Inside a leg actuator, this part joins the travelling ball nut to the hollow rod that moves the foot. The datum is the ball nut's flange face, with z toward the rod.

- Ball nut: body 28 × 40 mm, four M5 screws on a 19 mm radius at 45°.
- Rod: 28 mm outside, with 8.5 mm of M27 × 1 thread at its end. It must neither unscrew nor turn.
- Two fixed 12 mm guide rods pass at x = ±27.5, in bushes of 14 × 25 mm.
- Housing bore: 73 mm. In some actuators, four plastic pads, 20 × 36 mm with 8 mm stems, slide on it at 45° to the guide rods and take an estimated 600 N of side load.
- A 6 × 4 mm magnet at y = −28.5, on the ball nut's side, trips a switch.
- Thrust 5.64 kN peak, both ways; twist 5 N m.
- 90 a year.

Thrust, twist and side load all pass through here, so the part is one block of 6061-T6, milled with the seats of nut and guide bushes in one set-up.

The body is 72 mm across, 0.5 mm clear of the housing, and 42 mm long. Four flats, 32 mm from the axis, seat the pads. The guide rods take the twist with 5 N m / 55 mm = 91 N each.

The rod screws in behind the ball nut. Less chamfer and saw cut, some 5 mm of thread engages; if half its cylinder carries, it sees 5.64 kN / (π × 27 × 2.5 mm²) = 27 MPa. A plain 28 mm seat, 12 mm deep, steadies the rod.

Two 1.5 mm saw cuts turn the nose into a clamp, and an M6 screw closes it to lock the thread. A second M6 thread takes a dog-point screw that keys the rod. That screw sits under a guide rod, 1.5 mm outside the nose, so it can't back out.

The model, in CadQuery:

```python
"""Nut carrier. z = 0 lies on the ball nut's flange."""

import math
import cadquery as cq

LEAD_IN = 0.5
RUN_PLAY = 0.05
PITCH = {3: 0.5, 4: 0.7, 5: 0.8, 6: 1, 8: 1.25, 12: 1.75}
CORE = {3: 2.5, 4: 3.3, 5: 4.2, 6: 5, 8: 6.8, 12: 10.2}
CLEAR = {3: 3.4, 4: 4.5, 5: 5.5, 6: 6.6, 8: 9}
SUNK = {5: (9, 5.5), 6: (10.5, 6.5)}  # counterbores for M5 and M6 cap screws: diameter, depth
NUT_D = 28
NUT_L = 40
NUT_BOLT_RADIUS = 19
CARRIER_D, CARRIER_FLAT, CARRIER_BODY_L, CARRIER_L, NUT_SEAT = 72, 32, 42, 60, NUT_L + 0.5
CLAMP_W, CLAMP_H, CLAMP_CORNER, CLAMP_SCREW_Y, CLAMP_HEAD_X, SLIT = 40, 28, 8, 20.5, 10, 1.5  # the carrier's nose is a slit clamp, which locks the rod's thread
PAD_STEM = (8, 4)
GUIDE_D, GUIDE_X, GUIDE_BUSH_OD, GUIDE_BUSH_L = 12, 27.5, 14, 25  # two guide rods keep the carrier from turning
ROD_D = 28
ROD_THREAD = 27
ROD_PILOT = 48
MAGNET_Y, MAGNET_D, MAGNET_L = -28.5, 6, 4  # the magnet that trips the switch
DOG_THREAD = 6
DOG_Z = 54


def polar(azimuth, radius):
    return radius * math.cos(math.radians(azimuth)), radius * math.sin(math.radians(azimuth))


GUIDES = [(-GUIDE_X, 0), (GUIDE_X, 0)]
CLAMP_Z = (CARRIER_BODY_L + SLIT + CARRIER_L) / 2

flats = (
    cq.Workplane("XY")
    .rect(2 * CARRIER_FLAT, 2 * CARRIER_FLAT)
    .extrude(CARRIER_BODY_L)
    .rotate((0, 0, 0), (0, 0, 1), 45)
)
nose = (
    cq.Workplane("XY", origin=(0, 0, CARRIER_BODY_L))
    .box(CLAMP_W, CLAMP_H, CARRIER_L - CARRIER_BODY_L, centered=(True, False, False))
    .edges("|Z and >Y")
    .fillet(CLAMP_CORNER)
    .moveTo(0, 0)
    .circle(CLAMP_W / 2)
    .extrude(CARRIER_L - CARRIER_BODY_L)
)
carrier = cq.Workplane("XY").circle(CARRIER_D / 2).extrude(CARRIER_BODY_L).intersect(flats).union(nose)

# the nut's seat and the rod's bore
carrier = (
    carrier.faces("<Z")
    .workplane(origin=(0, 0, 0))
    .pushPoints([(0, 0)])
    .cskHole(NUT_D + RUN_PLAY, NUT_D + RUN_PLAY + 2 * LEAD_IN, 90, NUT_SEAT)
    .pushPoints([(0, 0)])
    .hole(ROD_THREAD, CARRIER_L)
)
carrier = (
    carrier.faces(">Z")
    .workplane(origin=(0, 0, CARRIER_L))
    .pushPoints([(0, 0)])
    .cskHole(ROD_D, ROD_D + 2 * LEAD_IN, 90, CARRIER_L - ROD_PILOT)
)

# one saw cut frees the jaws, the other parts them
saw = cq.Workplane("XY", origin=(0, 0, CARRIER_BODY_L))
carrier = carrier.cut(saw.box(CARRIER_D, CARRIER_D, SLIT, centered=(True, False, False)))
carrier = carrier.cut(saw.box(SLIT, CARRIER_D, CARRIER_L, centered=(True, False, False)))

# clamp screw
carrier = (
    carrier.copyWorkplane(cq.Workplane("YZ", origin=(CLAMP_W / 2, CLAMP_SCREW_Y, CLAMP_Z)))
    .pushPoints([(0, 0)])
    .cboreHole(CLEAR[6], SUNK[6][0], CLAMP_W / 2 - CLAMP_HEAD_X, CLAMP_W / 2)
    .pushPoints([(0, 0)])
    .hole(6, CLAMP_W)
)

# a guide rod passes over this set screw, and keeps it in
carrier = carrier.cut(
    cq.Workplane("YZ", origin=(-CLAMP_W / 2, 0, DOG_Z)).circle(DOG_THREAD / 2).extrude(CLAMP_W / 2)
)

# guide bushes, nut bolts (blind threads, drilled two pitches deeper) and magnet, from the flange side
carrier = (
    carrier.faces("<Z")
    .workplane(origin=(0, 0, 0))
    .pushPoints(GUIDES)
    .cskHole(GUIDE_BUSH_OD, GUIDE_BUSH_OD + 2 * LEAD_IN, 90, GUIDE_BUSH_L)
    .pushPoints(GUIDES)
    .hole(GUIDE_D + 1, CARRIER_BODY_L)
    .polarArray(NUT_BOLT_RADIUS, 45, 360, 4)
    .hole(5, 12)
    .polarArray(NUT_BOLT_RADIUS, 45, 360, 4)
    .hole(CORE[5], 12 + 2 * PITCH[5])
    .pushPoints([(0, -MAGNET_Y)])  # y points down on this face
    .hole(MAGNET_D, MAGNET_L)
)

# pad seats in the four flats
for k in range(4):
    x, y = polar(45 + 90 * k, CARRIER_FLAT)
    seat = cq.Plane(origin=(x, y, CARRIER_BODY_L / 2), xDir=(0, 0, 1), normal=(x, y, 0))
    carrier = (
        carrier.copyWorkplane(cq.Workplane(seat))
        .pushPoints([(0, 0)])
        .cskHole(PAD_STEM[0], PAD_STEM[0] + 2 * LEAD_IN, 90, PAD_STEM[1] + 1)
    )

result = carrier
```
